A shroud is needed round the rear half of a balancing cylinder on a robot, to keep welding dust and knocks off its tie rods and tube. It spans two round plates, each with a centring shoulder 275.6 mm in diameter and 5 mm long. The rims behind these shoulders face each other 137 mm apart, and the smaller rim is 286 mm across; nothing should stand out beyond it. The shroud carries no pressure and is held simply by sitting between the rims. Quantity: 1,000 a year.

The job is a light, round skin, so it is rolled from 1.5 mm DC01 sheet. A laser-cut blank of about 872 × 136 mm closes into a ring with a 276 mm bore. That leaves 0.4 mm of play on the shoulders, enough to slip it on by hand.

The outside comes to 279 mm, which is 3.5 mm below the smaller rim all round, so a knock tends to land on the plate first. The seam is butt-welded. A lapped seam would lift the ring off its shoulders at one place and leave a gap for dust. There are no holes or screws, because the rims hold it endways. The ring is 136 mm long, 1 mm less than the gap between the rims. At the full 137 mm it would have no end play: one cut slightly long, or with paint on its edges, would hold the plates apart when the tie rods are tightened. With 1 mm of play, at least 4 mm of each shoulder stays covered. The ring weighs about 1.4 kg and is painted against rust.

The part in OpenSCAD (millimetres):

```openscad
// Rear drum.

$fn = 360;

DRUM_T = 1.5;
REAR_PLATE = [-175, -157];
YOKE_T = 60;
DRUM_BORE = 276;
DRUM_LAP = 5;
END_PLAY = 1;  // so that the ring never holds the plates apart

REAR_DRUM = [REAR_PLATE[1] - DRUM_LAP, DRUM_LAP - YOKE_T / 2];
bore = DRUM_BORE;
d = DRUM_BORE + 2 * DRUM_T;
width = REAR_DRUM[1] - REAR_DRUM[0] - END_PLAY;

module disc(d, height, bore) {
    linear_extrude(height)
        difference() {
            circle(d = d);
            circle(d = bore);
        }
}

disc(d, width, bore);
```
